- The part turns a robot's waist: it takes torque from a servo horn and hands it to two dowels.
- Datum: horn axis and face, z = 0.
- Horn: 20.5 mm across, with a centring boss 8 mm across and 2 mm high. Eight M2 threads on a 16 mm circle, 2 mm deep; no screw may go deeper.
- Dowels: 4 mm, at y = ±15, coming from above and ending at z = 0. They must slide, so that no end load reaches the servo.
- A 5.5 mm cable enters the turning assembly above at x = 18, z = 8.5, and turns with it there. Below that it is a free loop from the fixed base, which leans in past the part: as drawn, its centre passes x = 12.6, y = 16.4 at z = 1.
- Screw heads of the turning assembly above begin at z = 6.8.
- Torque: 4.1 N m at stall, both ways.
- Dry room, 20 pieces a year.

At stall each dowel pushes with 4.1 / 0.030 = 137 N. On the 3.1 mm of full contact between the chamfers that is about 11 MPa, so 5052 sheet will do.

The thickness follows from the horn: an M2 × 6 screw through 4 mm enters 2 mm. That leaves no margin, and a screw may be 0.24 mm too long, so each is first tried in the plate, and any that stands out more than 2 mm is filed back. The screw heads then end at z = 6, under the parts above.

A round plate that reached the dowels would cover the cable's place. I make a slot shape instead, 42 × 22 mm. It leaves 4 mm of metal beyond each dowel. It would stay 4 mm clear of a cable that rose straight, but the loop leans past the rounded end, 14.1 mm from that end's centre: 14.1 − 11 − 2.75 leaves only about 0.4 mm. The cable can therefore touch the plate as the waist turns, and a sharp edge would wear into it. So both edges of the outline are rounded to 0.5 mm all round. That leaves a flat 21 mm wide, and the horn's 20.5 mm still bears in full.

The outline is laser-cut, and its edges are then rounded with a corner-rounding cutter. Centre bore (8.05 mm) and dowel holes (4.05 mm) are made in one set-up on the mill, since their spacing sets how evenly the dowels share. A 0.5 mm countersink leads the dowels in.

CAD program (build123d, mm):

```python
"""Waist driver. Screwed to the horn. The two dowels from above slide in it, so that it passes torque but no end load, and nothing has to be shimmed."""

import math
from build123d import *

CLEAR = {2: 2.4, 2.5: 2.9, 3: 3.4, 4: 4.5, 5: 5.5}
PIN_PLAY = 0.05
LEAD_IN = 0.5
HORN_PCD = 16
HORN_BOSS_D = 8
PILOT_D = HORN_BOSS_D + PIN_PLAY  # reamed for the horn's boss
DRIVER_L, DRIVER_W, DRIVER_T = 42, 22, 4
EDGE_R = 0.5  # of the outline, which the cable can touch
DRIVE_PIN_D = 4
DRIVE_PINS = [(0, -15), (0, 15)]


def ring(radius, angles):
    return [(radius * math.cos(math.radians(a)), radius * math.sin(math.radians(a))) for a in angles]


HORN_HOLES = ring(HORN_PCD / 2, range(0, 360, 45))

pin = (DRIVE_PIN_D + PIN_PLAY) / 2
with BuildPart() as driver:
    with BuildSketch():
        SlotOverall(DRIVER_L, DRIVER_W, rotation=90)
        Circle(PILOT_D / 2, mode=Mode.SUBTRACT)
        with Locations(*HORN_HOLES):
            Circle(CLEAR[2] / 2, mode=Mode.SUBTRACT)
    extrude(amount=DRIVER_T)
    fillet([edge for face in driver.faces().filter_by(Axis.Z) for edge in face.outer_wire().edges()], EDGE_R)
    with Locations(*[(x, y, DRIVER_T) for x, y in DRIVE_PINS]):
        CounterSinkHole(pin, pin + LEAD_IN, counter_sink_angle=90)

result = driver.part
```
